Five slim crossbars hold the two side frames of a gripper jaw apart and close the back of its cage, so that a bird can't slip out. The frames' inner faces are 146 mm apart, and each frame has a 4.5 mm hole on the bar's axis. A 3 kg bird may rest on the middle of a single bar. The jaw is hosed down often, works in ammonia, and has to stay light because the arm carries it. At 20 robots a year that makes 100 bars.

The bar is a spacer first, so its length and square ends matter most. I turn it from 8 mm round 6061-T6, face it to 146 mm and tap both ends M4, 11 mm deep. Screws through the frames then pull these against the bar's ends.

The 8 mm diameter leaves 2 mm of metal round the thread; 6 mm would leave only 1. With 30 N at mid-span the bending stress is 30 x 146 / 4 / 50 = 22 MPa, which aluminium takes easily at a third of steel's weight.

Edges are broken by 0.3 mm, and the bar is powder coated against ammonia.

The model, in build123d:

```python
"""Right rung."""

from build123d import *

PITCH = {3: 0.5, 4: 0.7, 5: 0.8, 6: 1, 8: 1.25, 10: 1.5}
PLATE = 6
FINGER_PITCH = 38
FINGERS = {"right": 5, "left": 6}
RUNG_D = 8
DRIVE_ROD_D = 12
RUNG_TAP, ROD_TAP = (4, 11, 14), (5, 12, 16)  # thread, its depth, depth drilled


def up(height):
    return Pos(0, 0, height)


def holes(places, d, depth):
    with Locations(*places):
        Hole(d / 2, depth)


def tapped(places, thread, depth, drilled):
    holes(places, thread, depth)
    holes(places, round(thread - PITCH[thread], 1), drilled)


def span(side):
    """Between the two frames of a jaw."""
    return (FINGERS[side] - 1) * FINGER_PITCH - PLATE


RODS = {  # diameter, length, tapped ends
    "Right rung": (RUNG_D, span("right"), RUNG_TAP), "Left rung": (RUNG_D, span("left"), RUNG_TAP),
    "Right drive rod": (DRIVE_ROD_D, span("right"), ROD_TAP), "Left drive rod": (DRIVE_ROD_D, span("left"), ROD_TAP),
}
name = "Right rung"

d, length, tap = RODS[name]
with BuildPart() as part:
    Cylinder(d / 2, length)
    chamfer(part.edges().filter_by(GeomType.CIRCLE), 0.3)
    tapped([up(k * length / 2) for k in (-1, 1)], *tap)

result = part.part
```
